Inner shell of a toy robot's track-like drive pod. One design serves both sides: 200,000 a year.

Datum: the seam; x from mid-pod, height from the floor, depth towards the torso.
- Outer shell: rim of radius 29.5 about (±29, 33), heels down to 3, tower of radius 19 about (0, 84); screw bosses at (±52, 33) and (±14, 70). A tongue, 1.05 to 2 mm inside the rim, enters this shell by 1.5.
- Gearbox: seated at depth 10.5, screws at (±26, 45) and (±46, 24). Rings round the upper two posts reach 1.5 deeper. Its noses, radius 8.6 about (±34, 12), dip to 3.4 above the floor.
- Motor: axis at height 45, 10 mm tail to depth 37.8, shaft to 39.1.
- Torso: flat pad at depth 24, 11.5 mm hole at (0, 88) for the motor's plug (7.3 across), 3.16 mm holes at (±8.2, 93), 2.3 mm screws at (±9.3, 85.6) and (0, 96.7) entering 8.4.

A child may pull 67 N at the foot.

One shell for both sides means that everything must be symmetrical fore and aft, and it is. I mould it in ABS with 2 mm walls, drawn square to the seam. The lower bar between the sham road wheels stands out to depth 25.2: left solid from depth 20, it would be 5.2 mm thick, and would sink and slow the cycle. So it is cored from inside to depth 23.2, over heights 19.6 to 24.6 and on into both wheels' hollows, which leaves 2 mm.

The motor is deeper than the track, so a cup of 15.2 radius reaches depth 39.5 round it. A small pip on its end makes room for the shaft. Sham road wheels and tread bars give the track look.

At the hip, a spigot of 11.2 outside and 8 inside locates the pod and passes the plug; two 3 mm pegs stop it twisting in play. A fore-and-aft pull at the foot is too much for them alone: 67 × 90 / 16.4 ≈ 370 N on each, where 7 mm² of ABS shears at about 180 N. They give until the screws, with 0.2 mm of play in the torso's holes, take the rest: (6030 − 180 × 16.4) / 18.6 ≈ 165 N across each lower one, or 20 MPa on the torso's 3.6 mm pad, which holds. Sideways, the foot pull levers about the tower's flat top: 67 × 95 / (2 × 12) ≈ 265 N on each lower screw. Ribs tie those bosses into the tower's walls.

The gearbox stands on four posts, webbed against bending. Windows in the floor clear its noses. The closing screws sit in deep wells, so short 8 mm screws reach the seam.

The model, in CadQuery:

```python
"""Pod inner shell."""

from math import atan2, cos, degrees, dist, radians, sin, tan
import cadquery as cq

WALL = 2.0
RIB = 1.4
DRAFT = 2
RIB_DRAFT = 0.6
LIP_HIGH, LIP_PLAY = 1.5, 0.1  # tongue and rebate along the seams
PILOT_D = 1.84
CLEAR_D = 2.7
BOSS_D, WELL_D, WELL_FLOOR = 4.6, 5.0, 1.8
TUBE_D = WELL_D + 2 * RIB
HUB_X, HUB_Z, POD_R, POD_EDGE = 29, 33, 29.5, 8
POD_IN = 22
TOWER_Z, TOWER_R, TOWER_LEAN, TOWER_FOOT, TOWER_EDGE = 84, 19, 27, 50, 4.5
TOWER_IN = 24
HEEL_X, HEEL_FLARE, HEEL_Z, HEEL_TOP, HEEL_WIDE = 48.5, 3.5, 3, 18, 16
TREAD_ANGLES = (68, 36, 4, -28)
TREAD_R = 2.6
TREAD_PROUD = 1.3
TREAD_IN = 5
HUBS = [(-HUB_X, HUB_Z), (HUB_X, HUB_Z)]
DISC_R, DISC_HIGH, DISC_EDGE, CAP_R, CAP_HIGH = 21.8, 4.2, 3.6, 6.8, 1
BAR_IN, BAR_OUT, BAR_HIGH, BAR_BLEND = 6.4, 15.4, 3.2, 2.5
CUP_R, CUP_END, PIP_R, PIP_HIGH = 15.2, 39.5, 5, 1.8
POD_SCREWS = [(-52, HUB_Z), (52, HUB_Z), (-14, 70), (14, 70)]
HIP_Z, HIP_D, HIP_BORE, HIP_LONG = 88, 11.2, 8, 3.4  # the bore passes a JST PHR-2 plug, 7.3 across its corners
HIP_SCREWS = [(-9.3, 85.6), (9.3, 85.6), (0, 96.7)]
HIP_PILOT = 9.5
HIP_PEGS, HIP_PEG_D, HIP_PEG_HIGH = [(-8.2, 93), (8.2, 93)], 3, 1.8
WHEEL_X = 34
MOTOR_Z, MOTOR_FACE = 45, -10.5
MOTOR_LONG = 25
MOTOR_TAIL_D = 10
MOTOR_TAIL = 2.3
MOTOR_SHAFT = 9.4
ROTOR_LONG = 38
SHAFT_D = 2
NOSE_R = 8.6
CASE_SCREWS = [(-26, 45), (26, 45), (-46, 24), (46, 24)]
LUG_RING = 1.5
POST_WEB = 7


def polar(r, angle, about=(0, 0)):
    return about[0] + r * cos(radians(angle)), about[1] + r * sin(radians(angle))


def lean(height, draft=DRAFT):
    """How far a drafted wall moves over that height."""
    return height * tan(radians(draft))


def disc(r, *spots):
    return cq.Workplane("XY").pushPoints(list(spots)).circle(r)


def rect(x0, x1, y0, y1):
    return cq.Workplane("XY").moveTo((x0 + x1) / 2, (y0 + y1) / 2).rect(abs(x1 - x0), abs(y1 - y0))


def slot(a, b, wide):
    middle = ((a[0] + b[0]) / 2, (a[1] + b[1]) / 2)
    angle = degrees(atan2(b[1] - a[1], b[0] - a[0]))
    return cq.Workplane("XY").pushPoints([middle]).slot2D(dist(a, b) + wide, wide, angle)


def pad(outline, z0, z1, draft=DRAFT, edge=0):
    """The outline drawn from z0 to z1, narrowing by the draft, with its far edge rounded."""
    body = outline.extrude(abs(z1 - z0), taper=draft)
    if edge:
        body = body.faces(">Z").edges().fillet(edge)
    if z1 < z0:
        body = body.mirror("XY")
    return body.translate((0, 0, z0))


def pocket(outline, z0, z1, draft=RIB_DRAFT):
    return pad(outline, z0, z1, draft)


def stand(outline, tip, root, draft=RIB_DRAFT):
    """A rib or boss that thickens toward its root; outline(grow) draws it that much larger all round than at its tip."""
    return pad(outline(lean(abs(root - tip), draft)), root, tip, draft)


def pilots(spots, mouth, end):
    """Cored pilots for tapping screws, with a lead-in."""
    way = 1 if end > mouth else -1
    return pocket(disc(PILOT_D / 2, *spots), mouth, end).union(
        pocket(disc(PILOT_D / 2 + 0.4, *spots), mouth, mouth + way * 0.5, 45)
    )


def wells(spots, floor, mouth):
    """Counterbores that take the screws' heads down to the seam."""
    return stand(lambda grow: disc(WELL_D / 2 + grow, *spots), floor, mouth)


def track_outline(inset=0):
    return slot(*HUBS, 2 * (POD_R - inset))


def heel_outline(inset=0):
    x = HEEL_X - inset
    return (
        cq.Workplane("XY")
        .polyline([
            (-x, HEEL_Z + inset),
            (x, HEEL_Z + inset),
            (x + HEEL_FLARE, HEEL_TOP + inset),
            (-x - HEEL_FLARE, HEEL_TOP + inset),
        ])
        .close()
    )


def tower_outline(inset=0):
    x, y = polar(TOWER_R - inset, TOWER_LEAN, (0, TOWER_Z))
    base = x + lean(y - TOWER_FOOT, TOWER_LEAN)
    return (
        cq.Workplane("XY")
        .moveTo(-x, y)
        .lineTo(-base, TOWER_FOOT)
        .lineTo(base, TOWER_FOOT)
        .lineTo(x, y)
        .threePointArc((0, TOWER_Z + TOWER_R - inset), (-x, y))
        .close()
    )


def pod_seam(inset, high):
    return (
        pad(track_outline(inset), 0, high, 0)
        .union(pad(heel_outline(inset), 0, high, 0))
        .union(pad(tower_outline(inset), 0, high, 0))
    )


def rebate(wall=WALL):
    """A rebate that follows the shell's rim, between two insets of its outline."""
    high = LIP_HIGH + 0.2
    return pod_seam((wall - LIP_PLAY) / 2, high).cut(pod_seam(wall + LIP_PLAY, high))


def pod_body(track, tower, inset=0):
    """Track, tower and heels of one shell; with an inset, the room inside them."""
    return (
        pad(track_outline(inset), 0, track - inset, edge=POD_EDGE - inset)
        .union(pad(tower_outline(inset), 0, tower - inset, edge=TOWER_EDGE - inset))
        .union(pad(heel_outline(inset), 0, HEEL_WIDE - inset))
    )


def treads(long):
    """Raised bars across the seam, round both ends of the track."""
    spots = [polar(POD_R - TREAD_R + TREAD_PROUD, a, HUBS[1]) for a in TREAD_ANGLES]
    return pad(disc(TREAD_R, *spots, *((-x, y) for x, y in spots)), 0, long, edge=TREAD_R - 0.8)


def twin_hub():
    """Two imitation road wheels and the two bars between them."""
    hubs = pad(disc(DISC_R, *HUBS), 0, DISC_HIGH, 4, DISC_EDGE)
    for s in (-1, 1):

        def bar_joint(edge):
            """Whether the edge lies where this bar runs into a wheel."""
            c = edge.Center()
            return (
                c.z > 0.1
                and 5 < abs(c.x) < HUB_X - 10
                and BAR_IN - 0.5 < s * (c.y - HUB_Z) < BAR_OUT + 0.5
            )

        bar = rect(-HUB_X + 10, HUB_X - 10, HUB_Z + s * BAR_IN, HUB_Z + s * BAR_OUT)
        hubs = hubs.union(pad(bar, 0, BAR_HIGH, 6, BAR_HIGH - 0.8))
        hubs = hubs.edges().filter(bar_joint).fillet(BAR_BLEND)
    return hubs.union(pad(disc(CAP_R, *HUBS), DISC_HIGH, DISC_HIGH + CAP_HIGH, 20, 0.7))


def pod_inner_skin():
    return (
        pod_body(POD_IN, TOWER_IN)
        .union(stand(lambda grow: disc(DISC_R + grow, *HUBS), POD_IN, POD_IN - 1, 4))
        .union(twin_hub().translate((0, 0, POD_IN)))
        .union(pad(disc(CUP_R, (0, MOTOR_Z)), POD_IN - 1, CUP_END, edge=2.2))
        .union(pad(disc(PIP_R, (0, MOTOR_Z)), CUP_END, CUP_END + PIP_HIGH, 5, 0.8))
        .union(treads(TREAD_IN))
        .union(pad(disc(HIP_D / 2, (0, HIP_Z)), TOWER_IN, TOWER_IN + HIP_LONG, 1, 0.5))  # hollow hip spigot
        .union(pad(disc(HIP_PEG_D / 2, *HIP_PEGS), TOWER_IN, TOWER_IN + HIP_PEG_HIGH, 1, 0.4))  # pegs against twisting
        .cut(pilots(HIP_SCREWS, TOWER_IN, TOWER_IN - HIP_PILOT))
        .cut(wells(POD_SCREWS, WELL_FLOOR, CUP_END))
    )


def wheel_windows(deep, half):
    spots = [(s * WHEEL_X, HEEL_Z + 1) for s in (-1, 1)]
    return pocket(cq.Workplane("XY").pushPoints(spots).rect(2 * half, 7), -LIP_HIGH - 1, deep, 1)


def pod_inner_room():
    room = (
        pod_body(POD_IN, TOWER_IN, WALL)
        .union(pad(disc(DISC_R - WALL, *HUBS), POD_IN - WALL - 0.5, POD_IN + DISC_HIGH - WALL, 4, DISC_EDGE - WALL))
        .union(pad(rect(-HUB_X + 10, HUB_X - 10, HUB_Z - BAR_OUT + WALL, HUB_Z - BAR_IN - WALL), POD_IN - WALL - 0.5, POD_IN + BAR_HIGH - WALL, 6))  # cores the lower bar against sink
        .union(pad(disc(CUP_R - WALL, (0, MOTOR_Z)), POD_IN - 3, CUP_END - 1.8))
        .cut(stand(lambda grow: disc(MOTOR_TAIL_D / 2 + RIB + grow, (0, MOTOR_Z)), CUP_END - 3.3, CUP_END))  # seat for the motor's tail
        .union(pad(disc(MOTOR_TAIL_D / 2 + 0.2, (0, MOTOR_Z)), CUP_END - 4, MOTOR_LONG + MOTOR_TAIL + 0.4 - MOTOR_FACE, 1))
        .union(pad(disc(SHAFT_D + 1, (0, MOTOR_Z)), CUP_END - 2, ROTOR_LONG - MOTOR_SHAFT + 0.6 - MOTOR_FACE))  # room for the rear end of its shaft
    )
    for x, y in POD_SCREWS:
        if y == HUB_Z:
            tube = stand(lambda grow: slot((x, y), (1.1 * x, y), TUBE_D + 2 * grow), 0, CUP_END)
        else:
            tube = stand(lambda grow: disc(TUBE_D / 2 + grow, (x, y)), 0, CUP_END)
        room = room.cut(tube)
    room = room.cut(stand(lambda grow: disc(BOSS_D / 2 + 0.2 + grow, *HIP_SCREWS), TOWER_IN - HIP_PILOT - 1.3, TOWER_IN))
    for x, y in HIP_SCREWS:  # ribs carry the hip screws' pull into the tower's walls
        for end in [(x, y + 15), *([(3 * x, y)] if x else [])]:
            room = room.cut(stand(lambda grow: slot((x, y), end, RIB + 2 * grow), TOWER_IN - HIP_PILOT - 1, TOWER_IN))
    room = room.cut(stand(lambda grow: disc(BOSS_D / 2 + grow, *CASE_SCREWS), -MOTOR_FACE, CUP_END))
    for x, y in CASE_SCREWS:  # webs keep the gearbox's posts from bending under the wheels' load
        room = room.cut(
            stand(
                lambda grow: rect(x - 0.6 - grow, x + 0.6 + grow, y - POST_WEB - grow, y + POST_WEB - 1.5 + grow),
                LUG_RING + 1 - MOTOR_FACE,
                CUP_END,
            )
        )
    return room


def make_pod_inner():
    return (
        pod_inner_skin()
        .cut(pod_inner_room())
        .cut(rebate())
        .cut(pocket(disc(CLEAR_D / 2, *POD_SCREWS), 0, WELL_FLOOR, 0))
        .cut(pilots(CASE_SCREWS, -MOTOR_FACE, POD_IN + 1.5))
        .cut(pocket(disc(HIP_BORE / 2, (0, HIP_Z)), TOWER_IN - WALL, TOWER_IN + HIP_LONG))
        .cut(wheel_windows(0.6 - MOTOR_FACE, NOSE_R - 1))
    )


result = make_pod_inner()
```
